The rear end of a crawler's gearbox: it encloses the last gear pair and a sliding collar that drives, frees or locks the rear output.

Datum: output axis at the joint face; (left, up), depths rearward, mm.

- Wheel: tip radius 18.9, to depth 5. Pinion at (−16.7, 20.5), tip radius 9.1, needs an end stop at depth 5 with 0.15 play.
- Collar: 15 across, 5 wide, moving between depths 5 and 15. Three 36° dogs, 1.8 high, radii 5.8 to 7.4, must lock at the rear end.
- Output shaft: 5 × 10 × 4 bearings, from its shoulder at 18.5 to the drive cup at 27.5.
- Fork: 3 mm rod at (21.4, 6.1); its 5.2 high stem leaves leftward at height 9.8, sweeping depths 11.5 to 22.5, with a shutter, 20 long and 9.4 high, centred on it 27.5 from the axis.
- Next case: M2 screws in recesses for 4.4 mm spigots: close at (−18.8, −15.4), slotted toward it at (−13, 35.9), 0.2 clear all round at (15.7, 21.8). Its tongue, 6.1 high, fills the fork's slot to depth 11.
- Lock torque 0.4 N m. Greased, dusty. 5,000 yearly.

Gears, collar and fork go in from the joint face, so the case is a stepped cup that leaves its mould the same way. Glass-filled nylon is stiff enough for the bearings and can carry the locking teeth as well.

Those teeth are three blocks, 44° wide, that leave 76° gaps for the dogs. At 0.4 N m and a radius of 6.6 mm they share 61 N, 20 N each. On about 2.2 mm² of contact that is 9 MPa, so no steel insert is needed.

The first room is 5.6 mm deep for the gears. The second is narrower and holds collar and fork. Walls are about 2 mm, with filleted floors. An 8 mm pad stops the pinion with 0.15 mm of play. The two bearings press in from opposite sides of one hub.

The fork's slot is open at the joint, so the case slides over the stem. The next case's tongue fills the slot to depth 11, and a flat side at 27.4 mm lets the shutter cover the rest. Hollow spigots round the M2 screws place the case.

CAD program (CadQuery, mm):

```python
"""Dig case. X forward, Y left, Z up: the joint face is x = 0, depths run toward -X, and the output axis is at y = 0, z = 95.5."""

from math import acos, atan2, cos, degrees, hypot, radians, sin
import cadquery as cq

DRAFT = 0.6
M2 = 2
CLEAR = {M2: 2.3}
BEARING_D = 10
BEARING_W = 4
BEARING_LIP = 8.4
SEAT_D = BEARING_D - 0.03
LEAD_IN = 0.3
SPIGOT_H = 1.2
CORNER_R = 1  # where the walls of a filled-nylon case meet its floor
MODULE = 25.4 / 32
TOP, IDLER, BOTTOM = 18, 26, 40
SHIFT = 0.25  # profile shift, in modules; it helps to set the pinion's distance from the output axis
END_FLOAT = 0.15
TOP_AT, BOTTOM_AT, ROD_AT = (0, 121.2), (0, 95.5), (21.4, 101.6)
TO_IDLER = MODULE * (TOP + IDLER) / 2
TO_BOTTOM = MODULE * ((IDLER + BOTTOM) / 2 + SHIFT)
RISE = TOP_AT[1] - BOTTOM_AT[1]
IDLER_ANGLE = acos((TO_IDLER**2 + RISE**2 - TO_BOTTOM**2) / (2 * TO_IDLER * RISE))
IDLER_AT = (-TO_IDLER * sin(IDLER_ANGLE), TOP_AT[1] - TO_IDLER * cos(IDLER_ANGLE))
DIG_X = 0
REAR_X, LOCK_X, DIG_FLOOR, OUTPUT_BEARINGS = -5, -15, -24.5, (-22.5, -27.5)
OUTPUT_ANGLE = 90
COLLAR_W = 5
STROKE = 5
DIG_COLLAR_X = REAR_X - COLLAR_W / 2
DOG_GAP = 76
WINDOW_IN = 5.5
FORK_END = 28.5
FORK_Z = 105.3
FORK_BACK = -10
NOTCH_H = 6.2
SHUTTER_T = 1
CASE_SIDE = FORK_END - SHUTTER_T - 0.1
CASE_WALL, DIG_EAR, CASE_BOSS, CASE_SPIGOT = 2, 2.2, 6.8, 4.4
CASE_SCREWS = [(-18.8, 80.1), (-13, 131.4), (15.7, 117.3)]


def polar(r, angle, at=(0, 0)):
    return at[0] + r * cos(radians(angle)), at[1] + r * sin(radians(angle))


def section(x, at=(0, 0)):
    """A workplane across the case at x, with its origin at (y, z)."""
    return cq.Workplane("YZ", origin=(x, *at))


def band(x, *circles):
    """What a band encloses that runs anticlockwise round circles (y, z, radius)."""
    ways = [
        degrees(atan2(b[1] - a[1], b[0] - a[0]) - acos((a[2] - b[2]) / hypot(b[0] - a[0], b[1] - a[1])))
        for a, b in zip(circles, circles[1:] + circles[:1])
    ]
    wp = section(x)
    for i, c in enumerate(circles):
        sweep = (ways[i] - ways[i - 1]) % 360
        start, middle, end = (polar(c[2], ways[i - 1] + sweep * k / 2, c) for k in range(3))
        wp = wp.lineTo(*start) if i else wp.moveTo(*start)
        wp = wp.threePointArc(middle, end)
    return wp.close()


DOG_ANGLES = (0, 120, 240)


def wheel_chamber(x, wall=0):
    return band(x, (*IDLER_AT, 11 + wall), (*BOTTOM_AT, 19.5 + wall), (*ROD_AT, 3.7 + wall))


def dig_chamber(x, wall=0):
    return band(x, (*BOTTOM_AT, 10.2 + wall), (*ROD_AT, 3.6 + wall))


def sector(x, r0, r1, angle, width):
    a, b = angle - width / 2, angle + width / 2
    return (
        section(x, BOTTOM_AT)
        .moveTo(*polar(r0, a))
        .lineTo(*polar(r1, a))
        .threePointArc(polar(r1, angle), polar(r1, b))
        .lineTo(*polar(r0, b))
        .threePointArc(polar(r0, angle), polar(r0, a))
        .close()
    )


def bearing_seat(face, way, through=False):
    """A pocket for an MR105 from a face, and the relief behind it that clears the inner ring."""
    r = SEAT_D / 2
    profile = [(0, 0), (0, r + LEAD_IN), (way * LEAD_IN, r), (way * BEARING_W, r), (way * BEARING_W, 0)]
    bore = (
        cq.Workplane("XY", origin=(face, *BOTTOM_AT))
        .polyline(profile)
        .close()
        .revolve(360, (0, 0, 0), (1, 0, 0))
    )
    relief = section(face, BOTTOM_AT).circle(BEARING_LIP / 2).extrude(way * (7 if through else BEARING_W + 0.2))
    return bore.union(relief)


def make_dig_case():
    step, face = REAR_X - 0.6, OUTPUT_BEARINGS[0] + BEARING_W
    back = OUTPUT_BEARINGS[1]

    body = wheel_chamber(DIG_X, CASE_WALL + 2 * CORNER_R).extrude(step - CASE_WALL - DIG_X)
    body = body.union(dig_chamber(step, CASE_WALL - 0.2).extrude(back - step, taper=DRAFT))
    shoulder = body.faces("|X").faces(">X[1]").val()
    body = body.newObject(shoulder.innerWires()[0].Edges()).fillet(CORNER_R)
    body = body.intersect(wheel_chamber(DIG_X, CASE_WALL - 0.1).extrude(back - DIG_X, taper=DRAFT))

    # The flat side that a fork's shutter slides over
    top = FORK_Z + 5
    body = body.union(
        section(DIG_X)
        .moveTo(17.2, 99.5)
        .lineTo(CASE_SIDE - 1, 99.5)
        .tangentArcPoint((CASE_SIDE, 100.5), relative=False)
        .lineTo(CASE_SIDE, top - 0.5)
        .tangentArcPoint((CASE_SIDE - 0.5, top), relative=False)
        .lineTo(17.2, top)
        .close()
        .extrude(back - DIG_X, taper=DRAFT)
    )

    # A spigot stands in the next moulding's recess, places it and takes the shear off the screws
    for at in CASE_SCREWS:
        root = IDLER_AT if at[1] > TOP_AT[1] else BOTTOM_AT
        body = body.union(band(DIG_X, (*at, CASE_BOSS / 2), (*root, 9)).extrude(-DIG_EAR))
        body = body.union(section(DIG_X, at).circle(CASE_SPIGOT / 2).extrude(SPIGOT_H).faces(">X").edges().chamfer(LEAD_IN))

    # Pockets whose walls meet their floors in a fillet
    body = body.cut(wheel_chamber(DIG_X).extrude(step - DIG_X, taper=DRAFT).faces("<X").edges().fillet(CORNER_R))
    start = step + CORNER_R
    body = body.cut(dig_chamber(start, -0.1).extrude(DIG_FLOOR - start, taper=DRAFT).faces("<X").edges().fillet(CORNER_R / 2))

    # Open at one end, so that the case slides over the fork's stem
    notch_end = DIG_COLLAR_X - STROKE + FORK_BACK - 0.5
    body = body.cut(section(DIG_X, (25.5, FORK_Z)).rect(13, NOTCH_H).extrude(notch_end - DIG_X, taper=DRAFT))

    body = body.union(section(step, IDLER_AT).circle(4).extrude(REAR_X - step - END_FLOAT))  # the rear pinion's thrust face
    body = body.union(section(DIG_FLOOR, BOTTOM_AT).circle(17.2 / 2).extrude(face - DIG_FLOOR, taper=1))
    for a in DOG_ANGLES:
        body = body.union(sector(face, WINDOW_IN, 8.4, a + 60 + OUTPUT_ANGLE, 120 - DOG_GAP).extrude(LOCK_X - face))
    body = body.cut(bearing_seat(face, -1, True))
    body = body.cut(bearing_seat(back, 1))
    body = body.cut(section(DIG_FLOOR, ROD_AT).circle(3.05 / 2).extrude(-2.1))
    return body.cut(
        section(DIG_X + SPIGOT_H).pushPoints(CASE_SCREWS).circle(CLEAR[M2] / 2).extrude(-(DIG_EAR + SPIGOT_H))
    )


result = make_dig_case()
```
